Design the beam that carries one plough body and lets it swing up when the share hits a stone. The datum is the M16 pivot, on the beam's centreline; x runs rearward.

- Two cheeks, 80.1 apart, hold the beam on the pivot and on an M10 shear bolt at x = 150. They are welded to their flange with the beam bolted between them, so their gap follows the tube. Both bolts run in welded-in sleeves of 24.9 outside diameter.
- A flange face stands about 70 ahead of the pivot. The beam must swing 30° without touching it.
- The plough leg hangs below on bolts at x = 705 and 870, 8 mm off the centreline.
- A depth-wheel socket, 60 wide, is welded to the side at x = 925.

The shear bolt lets go at 16 kN, pushing rearward on the share's point, 534 below the shear bolt. The beam works outdoors in soil and wet. Four a year.

The worst section is just behind the shear bolt, where 16 kN x 534 mm gives 8.5 kNm. A box section of 80 x 100 x 6 in S355, standing on its narrow side, has a modulus of roughly 53,000 mm³, so it sees about 160 MPa. The tube may be 0.8 over or under its 80 width, but the cheeks are welded up around the beam itself, so it fits between them.

The beam is sawn square to 995 mm. It starts 35 ahead of the pivot, so its top corner swings on a radius of 61 and clears the flange. It ends at x = 960, 5 past the socket, which leaves room for the weld.

Two 25 mm cross holes take the sleeves. They lie at mid-height, where bending stress is least. The sleeves keep the bolts from bearing on 6 mm walls and from crushing the box. Everything else is welded on, so the piece needs only a saw and a drill.

The part in build123d (millimetres):

```python
"""Outer beam. z runs rearward from its front end, with the pivot at z = 35; y is up.
TRIP_X, SHEAR_X, JACK_X, BEAM_END and OUTER_START are measured from the machine's axle, 1585 ahead of the pivot."""

import math
from collections import namedtuple
from build123d import *

Bar = namedtuple("Bar", "section length start end", defaults=[0, 0])  # start, end: bevels of the saw cuts


def tan(a):
    return math.tan(math.radians(a))


SHANK_D = 25
BEAM_H = 100
BEAM_W = 80
JACK_X = 2510
BEAM_END = JACK_X + 35
BEAM_SECTION = {"type": "box", "w": BEAM_W, "h": BEAM_H, "wall": 6, "r": 12}
TRIP_X = 1585
SHEAR_X = 1735
TRIP_END = 35
TRIP_BOLTS, OUTER_START = [(TRIP_X, 16), (SHEAR_X, 10)], TRIP_X - TRIP_END
OUTER_BEAM = Bar(BEAM_SECTION, BEAM_END - OUTER_START)
X = Vector(1, 0, 0)
Y = Vector(0, 1, 0)


def aim(at, way, across=None):
    """A place whose z points along way."""
    way = Vector(way).normalized()
    across = Vector(across) if across is not None else X if abs(way.X) < 0.9 else Y
    return Plane(at, (across - way * across.dot(way)).normalized(), way).location


def sawn(bar, cross=()):
    """A length of stock along z. cross: holes (diameter, z) along y."""
    s, over = bar.section, 60 if bar.start or bar.end else 0
    with BuildPart() as piece:
        with BuildSketch(Plane.XY.offset(-over)):
            for wall, mode in [(0, Mode.ADD)] + [(s.get("wall"), Mode.SUBTRACT)] * ("wall" in s):
                if "d" in s:
                    Circle(s["d"] / 2 - wall, mode=mode)
                elif "r" in s:
                    RectangleRounded(s["w"] - 2 * wall, s["h"] - 2 * wall, s["r"] - wall, mode=mode)
                else:
                    Rectangle(s["w"], s["h"])
        extrude(amount=bar.length + 2 * over)
        if over:
            split(bisect_by=Plane((0, 0, 0), z_dir=(0, -tan(bar.start), 1)), keep=Keep.TOP)
            split(bisect_by=Plane((0, 0, bar.length), z_dir=(0, -tan(bar.end), 1)), keep=Keep.BOTTOM)
        for d, z in cross:
            with Locations(aim((0, 0, z), Y)):
                Hole(d / 2)
    return piece.part


with BuildPart() as piece:
    add(sawn(OUTER_BEAM))
    with Locations(*[aim((0, 0, x - OUTER_START), X) for x, _ in TRIP_BOLTS]):
        Hole(SHANK_D / 2)

result = piece.part
```
